A hose holder is clamped round a robot's wrist by a two-part collar. The other half carries the holder; this is the half that closes it.

Along the wrist's axis, from the front edge of a plastic ring on the wrist:
- The ring is 93.7 mm across at that edge and widens backward by 0.6° a side. It is 19 mm long.
- On this side it has two 5 mm holes, 1.8 mm deep, 7 mm behind the edge and 32 mm apart, both parallel to the direction in which the collar shuts.
- Ahead of the edge a flange of 92 mm turns and must not be touched. Sockets stick out of it from 33 mm on.
- The other half meets this one at two M3 screws, 9 mm ahead of the edge and 52.8 mm either side of the axis.

Allow for 20 N from the hose, 133 mm from the axis. The collar must neither turn nor slide. Coolant mist, 3,000 a year.

Friction on a smooth plastic ring is a poor guard against a tugging hose, so the collar locks by shape. Two pips of 4.9 mm stand 1.5 mm proud and drop into the ring's holes. With two more on the other half, each bears about 20 x 133 / 44 / 4 = 15 N of the hose's twist. They point the way the collar shuts, so they enter straight.

They sit on a jaw 60° wide that reaches back over 13 mm of the ring and follows its taper. The band itself, 14 mm wide, lies ahead of the ring and clears the turning flange by about 0.8 mm.

I mould it in glass-filled nylon, which is stiff enough for a band of 2.4 mm. A raised rail stiffens it and runs out into a lug at each end. The halves meet the ring 0.8 mm apart, but at each end a pad along the front 4 mm of band and lug closes the gap to 0.1 mm. Each half's pads stop 0.05 mm short of the middle, and I ask the other half's designer for the same ones. Without them the screws, which lie 9 mm ahead of the ring, tip each half forward by 0.4 / 16 = 1.4°, until the band's front corners meet. That lifts the back of the jaws 0.3 mm off the ring and leaves only about 0.4 mm to the turning flange. With the pads it is 0.05 / 16 = 0.2°, which lifts the jaws by 0.04 mm and leaves the flange its 0.8 mm. The ring bears rather less than half of the screws' pull, and the pads the rest. Each screw lies in a channel 5.7 mm wide, which takes either the head or the nut and keeps the nut from turning.

The model, in CadQuery:

```python
"""Collar cap. Half the collar, on the +x side: a band with its jaw, and a rail that rises to a lug at each end.
The origin lies on the wrist's axis, 9 mm ahead of the ring's front edge, and +z points ahead."""

from math import cos, radians, sin, sqrt, tan
import cadquery as cq

CLEAR = {3: 3.4, 4: 4.5, 5: 5.5, 6: 6.6, 8: 9}

COLLAR_W = 14
COLLAR_T = 2.4
COLLAR_GAP = 0.8
COLLAR_PAD_GAP, COLLAR_PAD_L = 0.1, 4  # what the pads leave between the halves at the front edge, and their length; they keep the screws from tipping the halves
COLLAR_BORE, COLLAR_DRAFT, COLLAR_JAW = 46.755, 0.6, (22, 60)  # the bore's radius follows the ring's taper; a jaw's reach from the collar's middle, and its angle
PIP_HOLE, PIP_PLAY, PIP_H, PIP_PITCH, PIP_Z, PIP_REACH = 5, 0.1, 1.5, 32, -16, 4
COLLAR_RAIL, COLLAR_LUG, COLLAR_SCREW_AT = (51.2, 9.6), (3.5, 56.5), 52.8  # the rail's radius and width; a lug's thickness and top
NUT_WAY = 5.7  # takes the head of an M3 screw, or keeps its nut from turning


def collar_bore(z):
    return COLLAR_BORE + abs(z) * tan(radians(COLLAR_DRAFT))


def collar_pips():
    radius, bore = (PIP_HOLE - PIP_PLAY) / 2, collar_bore(PIP_Z)
    draft = PIP_REACH * tan(radians(COLLAR_DRAFT))
    y = PIP_PITCH / 2
    x = sqrt(bore ** 2 - y ** 2)
    cone = cq.Solid.makeCone(radius + draft, radius - draft, 2 * PIP_REACH,
                             cq.Vector(x + PIP_REACH, y, PIP_Z), cq.Vector(-1, 0, 0))
    sleeve = cq.Workplane("XY").circle(bore + COLLAR_T / 2).circle(bore - PIP_H).extrude(-COLLAR_JAW[0])
    return (
        cq.Workplane(obj=cone)
        .intersect(sleeve)
        .faces("<X").edges().chamfer(0.3)
        .mirror("XZ", union=True)
    )


def screw_way(seat, y, length):
    """The hole and the open channel in which a clamp screw lies sunk, along +x."""
    channel = (
        cq.Workplane("YZ", origin=(seat, y + 1.7, 0))
        .sketch().rect(10, NUT_WAY).vertices().fillet(1.5).finalize()
        .extrude(length, taper=-0.6)
    )
    hole = cq.Solid.makeCone(CLEAR[3] / 2, CLEAR[3] / 2 + 0.05, seat, cq.Vector(0, y, 0), cq.Vector(1, 0, 0))
    return channel.union(cq.Workplane(obj=hole))


(rail, rail_w), (lug, top), (jaw, jaw_angle), edge = COLLAR_RAIL, COLLAR_LUG, COLLAR_JAW, COLLAR_W / 2
outside, ramp = COLLAR_BORE + COLLAR_T, (rail * cos(radians(62)), rail * sin(radians(62)))

band = cq.Workplane(obj=cq.Solid.makeCone(outside, outside - 0.2, edge))
cap = (
    cq.Workplane("XY")
    .moveTo(ramp[0], -ramp[1])
    .threePointArc((rail, 0), ramp)
    .lineTo(lug, top)
    .lineTo(-lug, top)
    .lineTo(-lug, -top)
    .lineTo(lug, -top)
    .close()
    .extrude(rail_w / 2, taper=3)
    .union(band)
    .mirror("XY", union=True)
)

jaw_body = (
    cq.Workplane("XZ")
    .polyline([(40, 0), (outside + 1.2, 0), (outside + 0.6 * 1.2 / jaw, -jaw + 0.6), (outside - 0.6, -jaw), (40, -jaw)])
    .close()
    .revolve(jaw_angle, (0, 0, 0), (0, 1, 0))
    .rotate((0, 0, 0), (0, 0, 1), -jaw_angle / 2)
)
bore = (
    cq.Workplane("XZ")
    .polyline([(0, edge), *[(collar_bore(z), z) for z in (edge, 0, -jaw)], (0, -jaw)])
    .close()
    .revolve(360, (0, 0, 0), (0, 1, 0))
)
cap = cap.union(jaw_body).cut(bore).union(collar_pips())

# The ends recede only backward from their pads, so that the mould's rear half shapes them without an undercut
other_half = (
    cq.Workplane("XZ")
    .polyline([(-2 * rail, -edge), (COLLAR_GAP / 2 + 0.1, -edge), (COLLAR_GAP / 2, edge - COLLAR_PAD_L),
               (COLLAR_PAD_GAP / 2 + 0.04, edge - COLLAR_PAD_L), (COLLAR_PAD_GAP / 2, edge), (-2 * rail, edge)])
    .close()
    .extrude(2 * rail, both=True)
)
way = screw_way(lug, COLLAR_SCREW_AT, 30)

result = cap.cut(other_half).cut(way).cut(way.mirror("XZ"))
```
